An M3 x 0.25 adjusting screw in a laser head must stop after 0.7 mm of travel each way from its middle position, and this part on the screw provides both stops. Taking the end face of the screw's bush as datum, a 2 mm cover plate begins 3.4 mm further out and has a 4.8 mm hole round the screw; the space between them is 6.2 mm across. A key may turn the screw against either stop with 0.1 N·m, and 600 pieces are needed a year.

The gap of 3.4 mm less two strokes of 0.7 mm leaves a disc 2 mm thick. At 5.8 mm across it turns freely in the 6.2 mm space, yet cannot pass the plate's 4.8 mm hole.

Two millimetres is little length to hold on a screw. A nose 4.4 mm across and 1.4 mm long therefore reaches into the plate's hole and brings the thread to 3.4 mm.

The collar is bonded at its middle position. At 0.1 N·m the bond sees 100 / (1.5 x 32 mm²), about 2 MPa. It is turned from brass, which takes the fine thread cleanly, with nose, stop face and thread cut in one chucking so that the stop meets squarely.

CAD program (CadQuery, mm):

```python
"""Stop collar. Bonded on its adjusting screw: it meets the bush one way and the cover plate the other.

The origin is on the face that meets the plate, 2.7 outward of the bush's end face at the middle position; z points outward.
"""

import cadquery as cq

S_THREAD = 3
STOP_D = 5.8
STOP_T = 2
STOP_NOSE_D = 4.4
STOP_NOSE_L = 1.4


collar = (
    cq.Workplane("XY")
    .circle(STOP_D / 2)
    .circle(S_THREAD / 2)
    .extrude(-STOP_T)
    .union(
        cq.Workplane("XY")
        .circle(STOP_NOSE_D / 2)
        .circle(S_THREAD / 2)
        .extrude(STOP_NOSE_L)
    )
)

result = collar
```
